A cranked steel bar makes a robot's two sprung wheels rise and fall together. Its middle runs crosswise in two bearings on the bottom plate; please design that bearing.

The bar is 9.525 mm ground stainless. At rest its axis is 27.65 mm above the plate. Its arms are 62 mm long and point backward to the wheels, which travel 10 mm up and 15 mm down. The bar turns 14° at most and must be free to shift backward by 1.8 mm as it swings.

The bar already joins the wheels when the bearing goes on, from behind the bar; together they are then lowered onto the plate. The steel plate has two M4 threads, 13 and 27 mm behind the bar's axis, for screws 50 mm long from above.

Load: up to 350 N, up or down. No grease, since the floor side is open to dust. 400 a year.

Acetal slides on ground stainless without grease, and 12.7 mm plate can be laser-cut to the full side profile. Only the two screw holes are drilled, down through the edge.

The bar runs in a horizontal slot, 9.8 mm wide, so it has under 0.3 mm of play up and down. The slot lets it move 2.5 mm backward, more than the 1.8 mm its swing needs. It is open in front, so the block pushes onto the bar from behind; a 1 mm lead-in helps it on.

The weaker lip is the upper one, 11.45 mm thick. With 350 N acting 7.4 mm from the slot's end, the stress is 350 x 7.4 / (12.7 x 11.45² / 6) = 9 MPa, low for acetal. Pressure on the bar is 350 / (9.5 x 12.7) = 3 MPa.

The block is 44 mm high, which leaves about 6 mm of each screw in the plate.

The model, in build123d:

```python
"""Stabiliser block. Lies on its side: x runs backward from the bar, y up. The bar turns and slides in the slot."""

from build123d import *

PLATE = 6.35
CLEAR = {3: 3.4, 4: 4.5, 5: 5.5, 6: 6.6}  # ISO 273 medium
BOTTOM_Z = 24
BOTTOM_TOP = BOTTOM_Z + PLATE
BAR_Z = 58
BAR_BLOCK = (41, 44, 12.7)
BAR_SLOT = (8, 2.5, 9.8)
BAR_BLOCK_SCREWS = (13, 27)
BAR_BLOCK_HOLES = [Pos(x, BAR_BLOCK[1], BAR_BLOCK[2] / 2) * Rot(-90, 0, 0) for x in BAR_BLOCK_SCREWS]

mouth, end, width = BAR_SLOT
with BuildPart() as block:
    with BuildSketch():
        with Locations((-mouth, 0)):
            RectangleRounded(*BAR_BLOCK[:2], 2, align=Align.MIN)
        with Locations((-mouth, BAR_Z - BOTTOM_TOP)):
            SlotCenterToCenter(2 * (mouth + end), width, mode=Mode.SUBTRACT)
            RegularPolygon(width / 2 + 1, 4, mode=Mode.SUBTRACT)  # lead-in
    extrude(amount=BAR_BLOCK[2])
    with Locations(*BAR_BLOCK_HOLES):
        Hole(CLEAR[4] / 2)

result = block.part
```
